**Carries torque from a bevel wheel to a spur wheel in a prosthetic hand.**

- Datum: the point where the bevel axes cross, z = 0 along this shaft.
- Bevel wheel: hub from z = −2.8 to 5.2 mm, 4 mm bore, 7.5 mm outside. A 1.5 x 8 mm coiled pin crosses it at z = 0.
- Bush: 4.02 mm bore, z = 5.23 to 17.9 mm. It is the only bearing, and the shaft goes in from its far end.
- Spur wheel: 37 teeth, module 0.5, 20°, profile shift −0.4; axis 11.75 mm away; teeth from z = 18.3 to 25.8 mm. The reduction is 3.7:1.
- Torque 1.0 N m at worst, about 170 rpm, both ways.
- Stiff grease, no seal.
- Quantity: 1,000 a year.

A reduction of 3.7 from 37 teeth needs a 10-tooth pinion. Its root circle is only 4.15 mm, too small for a bore, so pinion and shaft are one piece. A profile shift of +0.4 answers the wheel's and thickens the roots.

The journal is 3.98 mm. The pinion starts at z = 18.1, 0.2 mm off the bush, to keep the overhang short. The tooth load is 1,000 / 2.5 / cos 20° = 426 N. It acts 4.2 mm beyond the bush and bends the journal with about 290 MPa. The pinion is 7.9 mm wide and covers the wheel's teeth by 0.2 mm at each end.

At the pin hole, torsion is about 120 MPa. The pin carries the torque and also keeps the shaft in, so no collar is needed.

The piece is turned from 16MnCr5, drilled and hobbed. Case-hardening gives hard teeth and journal over a tough core, and the journal is then ground.

The model, in CadQuery:

```python
"""Bevel shaft. The bevel pair's apex is the origin. Stock is what the grinder takes off its journal."""

from math import acos, cos, degrees, pi, radians, sin, tan
import cadquery as cq

LEAD = 0.3  # lead-in chamfer of bores and shaft ends
SLIP = 0.02  # clearance of the journal in the bevel wheel's bore


def polar(radius, angle, centre=(0, 0)):
    return centre[0] + radius * cos(radians(angle)), centre[1] + radius * sin(radians(angle))


SPUR_MODULE = 0.5
SPUR_TEETH = 10
SHIFT = 0.4
BACKLASH = 0.05
PRESSURE_ANGLE = 20
TIP_CUT = 0.15  # modules taken off the pinions' tips, which leaves them wide enough to be case-hardened
MID_Y = -16
FRAME_W = 30
FAR_Y = MID_Y + FRAME_W / 2
COLUMN = (0, 11.5)
PAD_Y = FAR_Y - COLUMN[1]
SHAFT_D = 4
BEVEL_HUB_END = -2.8
WHEEL_PIN_D = 1.5
WHEEL_PIN_L = 8
BUSH_OUT = 5.4
SPUR_END_PLAY = 0.2
SPUR_W = 7.9
SPUR_FROM = -PAD_Y + BUSH_OUT + SPUR_END_PLAY


def tip_radius(module, teeth, shift):
    return module * (teeth / 2 + 1 + shift - (TIP_CUT if shift > 0 else 0))


def flank(module, teeth, shift, pressure_angle=PRESSURE_ANGLE):
    """(radius, angle from the tooth's middle) along an involute flank, root to tip."""
    pitch, pressure = module * teeth / 2, radians(pressure_angle)
    base, root, tip = pitch * cos(pressure), pitch - module * (1.25 - shift), tip_radius(module, teeth, shift)
    thick = module * (pi / 2 + 2 * shift * tan(pressure)) - BACKLASH
    involute = lambda angle: tan(angle) - angle
    half = lambda r: degrees(thick / (2 * pitch) + involute(pressure) - involute(acos(min(base / r, 1))))
    return [(r, half(r)) for r in (root + (tip - root) * k / 5 for k in range(6))]


def toothed(plane, points, teeth):
    """A gear's section from one flank; a tooth stands on +x."""
    section = plane
    for k in range(teeth):
        at, step = 360 * k / teeth, 360 / teeth
        rise, fall = [polar(r, at - a) for r, a in points], [polar(r, at + a) for r, a in points[::-1]]
        section = (
            section.spline(rise)
            .threePointArc(polar(points[-1][0], at), fall[0])
            .spline(fall)
            .threePointArc(polar(points[0][0], at + step / 2), polar(points[0][0], at + step - points[0][1]))
        )
    return section.close()


def spur(plane, module, teeth, shift):
    return toothed(plane, flank(module, teeth, shift), teeth)


stock = 0
drilled = True

r = (SHAFT_D - SLIP) / 2 + stock
part = (
    cq.Workplane("XY", origin=(0, 0, BEVEL_HUB_END))
    .circle(r)
    .extrude(SPUR_FROM - BEVEL_HUB_END)
    .faces("<Z")
    .chamfer(LEAD)
)
part = part.union(
    spur(cq.Workplane("XY", origin=(0, 0, SPUR_FROM)), SPUR_MODULE, SPUR_TEETH, SHIFT).extrude(SPUR_W)
)
if drilled:
    part = part.cut(cq.Workplane("YZ").circle(WHEEL_PIN_D / 2).extrude(WHEEL_PIN_L / 2, both=True))

result = part
```
